A robot's tool flange is turned by a small motor beside it. This is the large gear on the flange. One per robot, so 12 a year.

Datum: the tool axis, z = 0 at the pinion's lower face, z up towards the tool.
- Pinion: module 0.5, 11 teeth, profile shift +0.4, from z = 0 to 3.5, 43.75 mm from the axis. Reduction 14.9 to 1.
- The flange has a 31.97 mm seat from z = 0 to 6 and a flat face at z = 6, through which screws can come.
- A threaded ring hangs under the flange from z = 4, 81 mm inside, and must turn freely.
- Below is a plate with its floor at z = −0.5 and a wall 85 mm across. Its floor has a groove at 25 mm radius for a 3 mm stop pin.
- Peak torque 2.7 N m, also against the stop.
- Light; it sits at the end of the arm.

The ratio and centre distance give 164 teeth of module 0.5. The pinion's shift of +0.4 keeps its 11 teeth from undercutting, so this gear takes −0.4 and the centres stay at 43.75 mm. Its tips reach 82.6 mm, 1.2 mm inside the wall.

Peak tooth force is 2.7 / 0.041 = 66 N. On 3.5 mm of width that is roughly 90 MPa at the root, which 7075 carries at a third of steel's weight.

Teeth stop at z = 3.5, half a millimetre under the threaded ring. Above them only a 56 mm hub goes on to the flange, well inside that ring.

Three M4 threads on a 46 mm circle take screws through the flange. The stop pin is pressed into a 3 mm hole at 25 mm radius, where it meets 108 N. The blank is turned and bored to 32 mm, then hobbed on that bore so the teeth run true to the seat.

CAD program (FreeCAD, mm):

```python
"""Tool gear. z = 48 here is the brief's z = 0, the pinion's lower face."""

import math

import FreeCAD as App
import Part
from FreeCAD import Vector


def polar(radius, angle):
    return Vector(radius * math.cos(math.radians(angle)), radius * math.sin(math.radians(angle)), 0)


def circle_of(diameter, count, first=0):
    return [polar(diameter / 2, first + 360 * k / count) for k in range(count)]


TOOL_FACE = 60
HEAD_TOP = 51.5
TOOL_GEARS = (0.5, 11, 164)
TOOL_SHIFT = 0.4
TOOL_GEAR_Z = 48
TOOL_GEAR_BOLTS = circle_of(46, 3, 30)
TOOL_STOP_R = 25


def teeth(module, count, start, width, shift=0.0, backlash=0.06):
    """Involute teeth of 20 degrees; one tooth is centred on +x. The base circle lies below the root."""
    pressure = math.radians(20)
    pitch = module * count / 2
    base, tip, root = pitch * math.cos(pressure), pitch + module * (1 + shift), pitch - module * (1.25 - shift)
    involute = lambda a: math.tan(a) - a
    half = (math.pi / 2 + 2 * shift * math.tan(pressure)) / count - backlash / 2 / pitch + involute(pressure)
    flank = [(r, math.degrees(half - involute(math.acos(base / r)))) for r in (root, root + 0.4 * (tip - root), tip)]
    step, edges = 360 / count, []
    for k in range(count):
        a = 360 * k / count
        rise = [polar(r, a - h) for r, h in flank]
        fall = [polar(r, a + h) for r, h in flank[::-1]]
        gap = [fall[-1], polar(root, a + step / 2), polar(root, a + step - flank[0][1])]
        for points in (rise, [rise[-1], polar(tip, a), fall[0]], fall, gap):
            edges.append(Part.Arc(*points).toShape())
    face = Part.Face(Part.Wire(edges))
    face.translate(Vector(0, 0, start))
    return face.extrude(Vector(0, 0, width))


def rod(d, start, end, at=Vector(0, 0, 0)):
    return Part.makeCylinder(d / 2, end - start, at + Vector(0, 0, start))


gear = teeth(TOOL_GEARS[0], TOOL_GEARS[2], TOOL_GEAR_Z, HEAD_TOP - TOOL_GEAR_Z, shift=-TOOL_SHIFT)
gear = gear.fuse(rod(56, HEAD_TOP, TOOL_FACE - 6)).removeSplitter()

holes = [rod(3, TOOL_GEAR_Z, TOOL_FACE - 6, Vector(0, TOOL_STOP_R, 0))]  # the stop pin
holes.append(rod(32, TOOL_GEAR_Z, TOOL_FACE - 6))
holes += [rod(4, TOOL_GEAR_Z, TOOL_FACE - 6, p) for p in TOOL_GEAR_BOLTS]

result = gear.cut(holes)
Part.show(result)
```
